- A plastic crate of cartons is slid along a steel deck by hand. This part ends its travel, so that a robot finds the cartons in the same place each time.
- The crate is 435 mm wide and weighs 23 kg. At its back edge it touches the deck only with two corner legs, each about 44 mm wide. Between them it is open underneath.
- The legs' lowest 10 mm is solid; above that they are ribbed.
- The person may push with 200 N.
- The deck is 2.28 mm stainless sheet and is wiped wet.
- Three per cell, 60 a year.

Only the two legs can meet a stop, and their inner sides are about 347 mm apart. A short block in the middle would slip between them. I use one bar 420 mm long, which catches about 36 mm of each leg and squares the crate as it lands.

Its height is the plate's thickness, 4.76 mm. That meets the legs in their solid lowest 10 mm and stays low enough to wipe over. The bar is 20 mm wide, with 4 mm corner radii so that a cloth doesn't catch.

It is welded to the deck, since screws would leave holes for drink to run through. Two 8 mm holes, 350 mm apart, fit pins of the welding jig, so the bar's position doesn't depend on the welder. Left open, they would be two pockets 4.76 mm deep that a cloth can't wipe out, and through which drink gets under the bar. So once the bar is welded and cool, both are filled flush with food-grade silicone, and so is any gap that the weld leaves between bar and deck. The silicone cures from its open side, about 2 mm a day, so the deck is kept dry for three days. The material is stainless 304, like the deck, laser-cut flat.

The model, in CadQuery:

```python
"""Crate stop."""

import cadquery as cq

GUIDE_PLATE = 4.76
GUIDE_W = 20
STOP_BAR = 420

result = (
    cq.Workplane("XY")
    .box(STOP_BAR, GUIDE_W, GUIDE_PLATE, centered=(True, True, False))
    .edges("|Z")
    .fillet(4)
    .cut(
        cq.Workplane("XY")
        .pushPoints([(side * (STOP_BAR / 2 - 35), 0) for side in (-1, 1)])
        .circle(8 / 2)
        .extrude(GUIDE_PLATE)
    )  # for the welding jig's pins; filled flush with silicone after welding
)
```
